- Encloses a vehicle's front cabinet and carries its control console at standing height.
- Datums: the floor, the middle line and the bay wall's face.
- Base plate: underside at 180 mm, 628 mm wide, reaching 157 mm from the wall, corners cut 17 mm. M4 threads from below at 0 and ±240 mm, 11 mm inside its front edge.
- The tower ends at 1,375.5 mm. A separate lid closes the top at 1,380 mm, and two separate cheeks of 1.5 mm sheet, welded in, close the console's sides.
- Electrical units reach 147 mm from the wall. Below them the battery, from 192 to 502 mm above the floor, reaches 156.5 mm.
- Console: panel 163 x 106 mm, keypad 70 x 109 mm, a 22 mm stop button, five 16 mm controls. It should face a standing user.
- Service controls behind the right-hand side, seen from the front: 60 mm wide, from 242 to 415 mm high, centred 97 mm from the wall.
- People handle its edges at the bay. 100 a year.

One sheet of 1.5 mm DC01 wraps three sides, 635 mm wide, 160 mm deep and 1,201.5 mm high. The corners are cut at 45° by 17 mm to follow the base plate. That leaves 11.5 mm over the electrical units, but only 2 mm over the battery.

The console's face needs no part of its own. A flap 354 mm wide and 170 mm high is cut free in the face and bent back 20.5°, which tilts the controls towards a standing user. It goes 64 mm deep at the top. All openings for panel, keypad and buttons are lasered while the sheet is flat.

The edges at the bay are where hands go, so they are folded into hems, which also stiffen them. Below, a 28 mm flange turns under the base plate. Three screws come up through 5.5 mm holes, and none show on the face. A 76 x 196 mm window in the side opens onto the service controls, so the cover can stay on. White powder coat finishes it.

The part in CadQuery (millimetres):

```python
"""Front cover. z = 0 is its underside, 178.5 above the floor; y = 0 is its face, 160 from the bay wall's, and y runs toward that wall."""

import math
import cadquery as cq

HALF_W, HALF_L, CORNER, CORNER_R = 317.5, 395, 17, 3
SKIN = 1.5
Z_PLATE = 180
Z_SKIN = Z_PLATE - SKIN
Z_FRONT = 1380
BAY_Y, HALF_BAY = 30, 265
FRONT_DEPTH = HALF_L + BAY_Y - HALF_BAY
COVER_FLANGE, COVER_SCREW_Y, COVER_SCREW_X = 28, 14, (-240, 0, 240)  # screwed from below
CONSOLE_W, CONSOLE_H, CONSOLE_LEAN = 354, 170, 20.5
CONSOLE_DEPTH = CONSOLE_H * math.tan(math.radians(CONSOLE_LEAN))
PANEL_AT = (-63.5, 104)
PANEL_SIZE = (163, 106)
SCREEN_AT, SCREEN_SIZE = (-13, 10), (105, 70)  # on the panel
PANEL_STOP = (59, 6)
KEYPAD_AT = (100.5, 105)
KEYPAD_SIZE = (70, 109)
SELECTOR_AT = (52, 128)
BUTTONS_AT = [(61 * k, 20) for k in (-1.5, -0.5, 0.5, 1.5)]
STOP_HOLE, BUTTON_HOLE = 22.3, 16.2  # IEC 60947-5-1 panel holes
SERVICE_AT = (283, -332, 330)
SERVICE_WINDOW = (76, 196)
CLEAR = {3: 3.4, 4: 4.5, 5: 5.5, 6: 6.6, 8: 9}


def grid(us, vs):
    return [(u, v) for u in us for v in vs]


def pair(size):
    return -size / 2, size / 2


def shifted(points, by):
    return [(u + by[0], v + by[1]) for u, v in points]


def mirrored(half):
    """A whole outline from its right half."""
    return [*half, *((-u, v) for u, v in reversed(half))]


def rounded(plane, width, height, radius, at):
    """A cutter for a window with rounded corners, one skin deep from the plane."""
    return (
        cq.Workplane(plane)
        .center(*at)
        .rect(width, height)
        .extrude(-SKIN)
        .edges(cq.selectors.ParallelDirSelector(plane.zDir))
        .fillet(radius)
    )


def bent(points, width):
    """A sheet with one bend, centred on x = 0; it lies left of the line through the three points (y, z)."""
    start, bend, end = (cq.Vector(*p) for p in points)
    a, b = (bend - start).normalized(), (end - bend).normalized()
    left_a, left_b = cq.Vector(-a.y, a.x), cq.Vector(-b.y, b.x)
    inside = bend + (left_a + left_b) * (SKIN / (1 + a.dot(b)))
    section = [start, bend, end, end + left_b * SKIN, inside, start + left_a * SKIN]
    return (
        cq.Workplane("YZ")
        .workplane(offset=-width / 2)
        .polyline([(p.x, p.y) for p in section])
        .close()
        .extrude(width)
        .edges(cq.selectors.NearestToPointSelector((0, bend.x, bend.y)))
        .fillet(2 * SKIN)
        .edges(cq.selectors.NearestToPointSelector((0, inside.x, inside.y)))
        .fillet(SKIN)
    )


def box(xs, ys, zs):
    size = [b - a for a, b in (xs, ys, zs)]
    return cq.Workplane("XY").box(*size, centered=False).translate((xs[0], ys[0], zs[0]))


PANEL_SCREWS = grid(pair(PANEL_SIZE[0] - 12), pair(PANEL_SIZE[1] - 12))
KEYPAD_SCREWS = grid(pair(KEYPAD_SIZE[0] - 12), pair(KEYPAD_SIZE[1] - 12))
LEAN = math.radians(CONSOLE_LEAN)
CONSOLE = cq.Plane(
    origin=(0, 0, Z_FRONT - CONSOLE_H - Z_SKIN),
    xDir=(1, 0, 0),
    normal=(0, -math.cos(LEAN), math.sin(LEAN)),
)  # on the front cover
SIDE = cq.Plane(origin=(HALF_W, 0, 0), xDir=(0, 1, 0), normal=(1, 0, 0))


def plan(depth, inset=0):
    """A cabinet's outline from its right edge at the bay to its left one; the face is at y = 0."""
    cut = CORNER + inset * (math.sqrt(2) - 1)
    return mirrored([(HALF_W - inset, depth), (HALF_W - inset, cut), (HALF_W - cut, inset)])


def block(depth, height, inset, radius):
    return (
        cq.Workplane("XY")
        .polyline(plan(depth, inset))
        .close()
        .extrude(height)
        .edges("|Z and (not >Y)")
        .fillet(radius)
    )


def cover(depth, height):
    """The wrap with its cut corners, a hem at each edge of the bay, and the flange under the base plate."""
    hem, flange = 1.5 * SKIN, COVER_SCREW_X[-1] + 20
    x, y = HALF_W - hem, depth - hem
    wrap = block(y, height, 0, CORNER_R + SKIN).cut(block(y, height, SKIN, CORNER_R))
    curl = (
        cq.Workplane("XY")
        .workplane(offset=25)
        .moveTo(x + hem, y)
        .threePointArc((x, y + hem), (x - hem, y))
        .lineTo(x - hem, y - 9)
        .lineTo(x - SKIN / 2, y - 9)
        .lineTo(x - SKIN / 2, y)
        .threePointArc((x, y + SKIN / 2), (x + SKIN / 2, y))
        .close()
        .extrude(height - 12 - 25)
    )
    return (
        wrap.union(curl)
        .union(curl.mirror("YZ"))
        .cut(box(pair(2 * flange + 2 * SKIN), (0, SKIN), (0, 3 * SKIN)))
        .union(bent([(0, 4 * SKIN), (0, 0), (COVER_FLANGE, 0)], 2 * flange))
        .copyWorkplane(cq.Workplane("XY"))
        .pushPoints(grid(COVER_SCREW_X, [COVER_SCREW_Y]))
        .circle((CLEAR[4] + 1) / 2)
        .cutBlind(SKIN)
    )


def make_front_cover():
    """The console is a flap of the face, bent back."""
    height = Z_FRONT - Z_SKIN
    root = height - CONSOLE_H
    body = (
        cover(FRONT_DEPTH, height)
        .cut(rounded(SIDE, *SERVICE_WINDOW, 8, (SERVICE_AT[1] + HALF_L, SERVICE_AT[2] - Z_SKIN)))
        .cut(box(pair(CONSOLE_W + 2 * SKIN), (0, SKIN), (root - 2 * SKIN, height)))
        .union(bent([(CONSOLE_DEPTH, height), (0, root), (0, root - 4 * SKIN)], CONSOLE_W))
    )
    for size, at in ((SCREEN_SIZE, shifted([SCREEN_AT], PANEL_AT)[0]), ((32, 42), KEYPAD_AT)):
        body = body.cut(rounded(CONSOLE, *size, 3, at))
    for d, points in (
        (STOP_HOLE, shifted([PANEL_STOP], PANEL_AT)),
        (BUTTON_HOLE, [*BUTTONS_AT, SELECTOR_AT]),
        (CLEAR[3], shifted(PANEL_SCREWS, PANEL_AT) + shifted(KEYPAD_SCREWS, KEYPAD_AT)),
    ):
        body = body.cut(cq.Workplane(CONSOLE).pushPoints(points).circle(d / 2).extrude(-SKIN))
    return body


result = make_front_cover()
```
